A toy robot's head turns on this piece, by hand. Heights in mm from the top of the neck, on the turning axis:
1. The neck's roof is 1.8 thick, with a 10.3 hole. It closes round the piece from front and back.
2. Under the roof a rubber ring, bore 10 and cord 1.5, is squeezed to 1.25 to hold the pose.
3. Two ribs under the roof, at 7.3 to 9 either side of the axis, reach down to -5. Their ends lie level with the axis and face rearward. The head must stop on them at 45 degrees each way.
4. The head's inner shell has its underside at 3.4, with holes for 2.3 mm screws at ±9.3 to the sides. Its outer shell, at 1.7, has openings of 12.7 in the middle and 7.3 round the screws.
5. Two wires with a plug 5.3 across its corners pass through.
6. Loads: 110 N down, 90 N up, 0.34 N m.
7. 200,000 a year.

Acetal slides well in the neck's hole and is tough enough for the stops. Two slides in the mould form the waist that the roof closes round.

The waist is 10 mm across with a 6 mm bore, which passes the plug. Under it a flange of 13.6 mm squeezes the ring. A 90 N pull shears the 1.8 mm flange at 1.6 MPa.

A lug spans 90 degrees at the rear, out to a radius of 9.2 mm, so it meets a rib after 45 degrees either way. 0.34 N m on a lever of about 8.2 mm gives 41 N, or 16 MPa on the contact.

Above the neck a 25 mm disc rests on the roof. A collar and two posts rise from it through the outer shell's openings, and the posts bear on the inner shell, so 110 N bypasses the outer shell's thin underside. The screws go up through the posts. The inside corners are the weak spot and want a press test.

The part in CadQuery (millimetres):

```python
"""Neck spigot."""

from math import cos, radians, sin, tan
import cadquery as cq

WALL = 1.6
DRAFT = 0.7
LEAN = tan(radians(DRAFT))
CLEAR_D = 2.5
COUNTERBORE_D = 4.8
TUBE_D = 7.0
SEAT = 1.4
NECK_TOP = 80.3
NECK_WALL = 1.8
PIVOT_Y, SPIGOT_D, SPIGOT_BORE, DISC_D, FLANGE_D = -9.5, 10, 6, 25, 13.6
HEAD_SWING = 45
LUG_R = 9.2
RING_SQUEEZED = 1.25
DISC_SCREW_X = 9.3
DISC_T = 1.5
COLLAR_D = 12.4
FLANGE_T = 1.8
HEAD_Y, HEAD_Z = -32.4, 99.5
HEAD_H = 35.6
SHELL_PLAY = 0.15


def polar(r, angle, at=(0, 0)):
    return at[0] + r * cos(radians(angle)), at[1] + r * sin(radians(angle))


def both_sides(spots):
    return [(side * x, *rest) for x, *rest in spots for side in ((1, -1) if x else (1,))]


def turned(rows, x=0, y=0):
    """A body of revolution about z through rows (r, z)."""
    return cq.Workplane("XZ", origin=(x, y, 0)).polyline(rows).close().revolve(360, (0, 0), (0, 1))


def screw_seat(x, y, seat, mouth, through=SEAT, d=COUNTERBORE_D):
    """A drafted counterbore from its mouth to the seat, and the clearance hole beyond."""
    end = seat + (through if seat > mouth else -through)
    return turned([(0, mouth), (d / 2 + LEAN * abs(seat - mouth), mouth), (d / 2, seat), (CLEAR_D / 2, seat), (CLEAR_D / 2, end), (0, end)], x, y)


SKULL_INSET = WALL + SHELL_PLAY
PIVOT_Z = HEAD_Y - PIVOT_Y
SKULL_FLOOR = HEAD_Z - HEAD_H / 2 + SKULL_INSET - LEAN * PIVOT_Z  # height of the underside of the head's inner shell at the turning axis
FLANGE_TOP = NECK_TOP - NECK_WALL - RING_SQUEEZED
SPIGOT_FOOT = FLANGE_TOP - FLANGE_T
DISC_SCREWS = both_sides([(DISC_SCREW_X, 0)])


def make_neck_spigot():
    """The dark disc under the head. The turning axis is z, and +y points to the robot's rear. Heights are from the ground: the top of the neck is at z = 80.3."""
    top, r = NECK_TOP + DISC_T, SPIGOT_D / 2
    spigot = turned([(SPIGOT_BORE / 2, SPIGOT_FOOT), (FLANGE_D / 2, SPIGOT_FOOT), (FLANGE_D / 2, FLANGE_TOP - 0.05), (r, FLANGE_TOP), (r, NECK_TOP),
                     (DISC_D / 2, NECK_TOP + 0.1), (DISC_D / 2, top), (COLLAR_D / 2, top), (COLLAR_D / 2 - 0.05, SKULL_FLOOR - 0.08),
                     (SPIGOT_BORE / 2 + 0.06, SKULL_FLOOR - 0.08)])
    lug = (
        cq.Workplane("XY", origin=(0, 0, SPIGOT_FOOT))
        .moveTo(*polar(r + 1, HEAD_SWING))
        .lineTo(*polar(LUG_R, HEAD_SWING))
        .threePointArc((0, LUG_R), polar(LUG_R, 180 - HEAD_SWING))
        .lineTo(*polar(r + 1, 180 - HEAD_SWING))
        .threePointArc((0, r + 1), polar(r + 1, HEAD_SWING))
        .close()
        .extrude(FLANGE_T - 0.3)
    )
    tubes = (
        cq.Workplane("XY", origin=(0, 0, top - 1))
        .pushPoints(DISC_SCREWS)
        .circle(TUBE_D / 2)
        .extrude(SKULL_FLOOR - top + 1, taper=DRAFT)
    )
    spigot = spigot.union(lug).union(tubes)
    for x, y in DISC_SCREWS:
        spigot = spigot.cut(screw_seat(x, y, SKULL_FLOOR - 1.2, NECK_TOP, 1.2, COUNTERBORE_D - 0.2))
    return spigot


result = make_neck_spigot()
```
